At each end of a racing quadcopter's body, one plate presses a pair of arm roots onto the bottom plate. Take the midpoint between the two inner screws as origin, x sideways and y away from the body's middle.

M3 screws come up through the arms at (±10.1, 0) and (±18.8, −9). The inner pair enters 6 mm posts that stand on this plate. The outer pair has nothing above it, so the plate must provide its threads. The arms leave to both sides, 30° off the x axis toward +y, and should be gripped out to 74.5 mm from their motor axes, which lie at (±86.5, 36.7).

At full thrust each arm bends with 1.1 N m at that line, and in a crash with 10 N m. A circuit board ends at y = −16.2. 10,000 a year.

One plate across both arms replaces two small ones and keeps the four screws in step. It is routed from 2.5 mm sheet: phenolic laminate to prove the fit, carbon-epoxy for flight. Its strength at the 10 N m crash moment is still to be tested.

The plate is 49 mm wide. Its outer edges lie within 2° of square across the arms, so each arm bears along a line and isn't pried at one corner. Only the upper rim is chamfered, which leaves the full gripping edge below.

Holes for the inner screws are 3.1 mm, to hold the arms against swivel, with a 0.3 mm lead-in underneath. The outer holes are reamed to 4.2 mm for serrated press nuts set in from above; the screws pull them tighter.

The inner edge stays more than 3 mm clear of the circuit board.

The model, in CadQuery:

```python
"""Arm clamp, underside on z = 0. The origin is the middle of the quadcopter's body: the brief's datum lies at y = 35.2."""

import cadquery as cq

PLATE_T = 2.5
EDGE_BREAK = 0.4
ARM_POST = (10.1, 35.2)
ARM_NUT = (18.8, 26.2)
M3_CLOSE_HOLE = 3.1  # through bottom plate, arm and clamp: the two screws keep the arm from swivelling
LEAD_IN = 0.3  # on the holes that are lowered over a screw
NUT_HOLE = 4.2  # reamed; the nut's serrations cut into it, and the screw draws the nut onto its flange
SINK_ANGLE = 90
FINGER_Y = (30.9, 35.8)
NUT_LOBE = [(22.7, 27, 2), (21.8, 23, 2.5), (17.6, 22.3, 2.5), (5, FINGER_Y[0], 2)]
POST_LOBE = [(6, 36.8, 1.2), (6.9, 39.2, 1.5), (10.8, 40.2, 4)]
CLAMP_NECK = (0, FINGER_Y[1], 8)
CLAMP_LIP = [(15.5, 38.2, 4), (19, 39.5, 1), (24.6, 30.5, 1), (24.6, 28.8, 1)]


def both_sides(points):
    return [(side * x, y) for x, y in points for side in (1, -1)]


def mirrored(corners):
    return [(-x, y, r) for x, y, r in reversed(corners)]


def symmetric(half):
    """The whole outline from its +x half."""
    return half + [c for c in mirrored(half) if c[0]]


def rounded_plate(corners, thickness):
    """The plate on z = 0 with the polygon through the corners, each rounded to its radius."""
    plate = cq.Workplane("XY").polyline([c[:2] for c in corners]).close().extrude(thickness)
    for x, y, r in corners:
        plate = plate.edges(cq.selectors.NearestToPointSelector((x, y, thickness / 2))).fillet(r)
    return plate


def lead_in_holes(plate, points, d):
    """Screw holes through a plate that lies on z = 0, chamfered on its underside."""
    return (
        plate.copyWorkplane(cq.Workplane("YX"))  # faces down, with its x along y
        .pushPoints([(y, x) for x, y in points])
        .cskHole(d, d + 2 * LEAD_IN, SINK_ANGLE)
    )


CLAMP_OUTLINE = symmetric([CLAMP_NECK, *POST_LOBE, *CLAMP_LIP, *NUT_LOBE])

clamp = rounded_plate(CLAMP_OUTLINE, PLATE_T).faces(">Z").edges().chamfer(EDGE_BREAK)
clamp = lead_in_holes(clamp, both_sides([ARM_POST]), M3_CLOSE_HOLE)
clamp = (
    clamp.copyWorkplane(cq.Workplane("XY", origin=(0, 0, PLATE_T)))
    .pushPoints(both_sides([ARM_NUT]))
    .hole(NUT_HOLE)
)

result = clamp
```
